A small camera looks out through the skin of a toy aircraft. Design the ring that finishes the hole and keeps the lens off the table when the toy lies on its face.

The front face of the camera's housing is the datum. From it rises a barrel, 4.0 mm across and 1.45 mm long. The lens is 2.4 mm across and stands out to 2.05 mm. The housing itself is 6.4 mm square.

The skin's hole is 6.06 mm across, split along its middle between two shells that close round your part. Near the hole, the skin's outer surface lies at most 1.25 mm in front of the datum. The ring must centre the camera in this hole, and it may not hide the edge of the lens.

Indoor use; 100,000 pieces a year.

The ring has a neck in the hole and a head outside it. The neck is 5.9 mm across, so it has 0.08 mm of play all round, and 1.25 mm long, so it rests on the housing while the head sits just off the skin. The head is 7.4 mm across and covers the hole's edge and the joint. Once it is glued to the camera, whose housing is wider than the hole, the ring can't come out.

A bore of 4.06 mm fits over the barrel and centres the camera; glue joins the two. In front of it the opening widens from 2.6 to 3.1 mm, clear of the 2.4 mm lens.

The head is 1 mm thick, so its front stands at 2.25 mm, 0.2 mm proud of the lens. A flat table touches the ring first.

It is a simple ABS moulding, parted behind the head. Eight notches, 0.5 mm deep, decorate the rim.

The model, in CadQuery:

```python
"""Bezel. Its axis is Z; its head stands on z = 0, and the datum, the front face of the camera's housing, is at z = -1.25."""

import cadquery as cq

BEZEL_D = 7.4
BEZEL_T = 1.0
BEZEL_Y = 24.9
LENS_D = 2.9
BEZEL_NOTCHES, SCALLOP_R, SCALLOP_IN, SCALLOP_DEPTH = 8, 1.15, 0.9, 0.5
NECK_D = 5.9
BARREL_D = 4.0
BARREL_L = 1.45
CAMERA_Y = 23.65

neck = BEZEL_Y - CAMERA_Y
bezel = (
    cq.Workplane("XZ")
    .polyline([
        (BARREL_D / 2 + 0.3, -neck),
        (NECK_D / 2, -neck),
        (NECK_D / 2, 0),
        (BEZEL_D / 2, 0),
        (BEZEL_D / 2, BEZEL_T - 0.45),
        (BEZEL_D / 2 - 0.45, BEZEL_T),
        (LENS_D / 2 + 0.1, BEZEL_T),
        (LENS_D / 2 - 0.15, BARREL_L - neck + 0.02),
        (BARREL_D / 2 + 0.03, BARREL_L - neck + 0.02),
        (BARREL_D / 2 + 0.03, 0.3 - neck),
    ])
    .close()
    .revolve(360, (0, 0, 0), (0, 1, 0))
)
scallops = (
    cq.Workplane("XY")
    .workplane(offset=BEZEL_T)
    .polarArray(BEZEL_D / 2 - SCALLOP_IN + SCALLOP_R, 180 / BEZEL_NOTCHES, 360, BEZEL_NOTCHES)
    .circle(SCALLOP_R)
    .extrude(-SCALLOP_DEPTH)
)

result = bezel.cut(scallops)
```
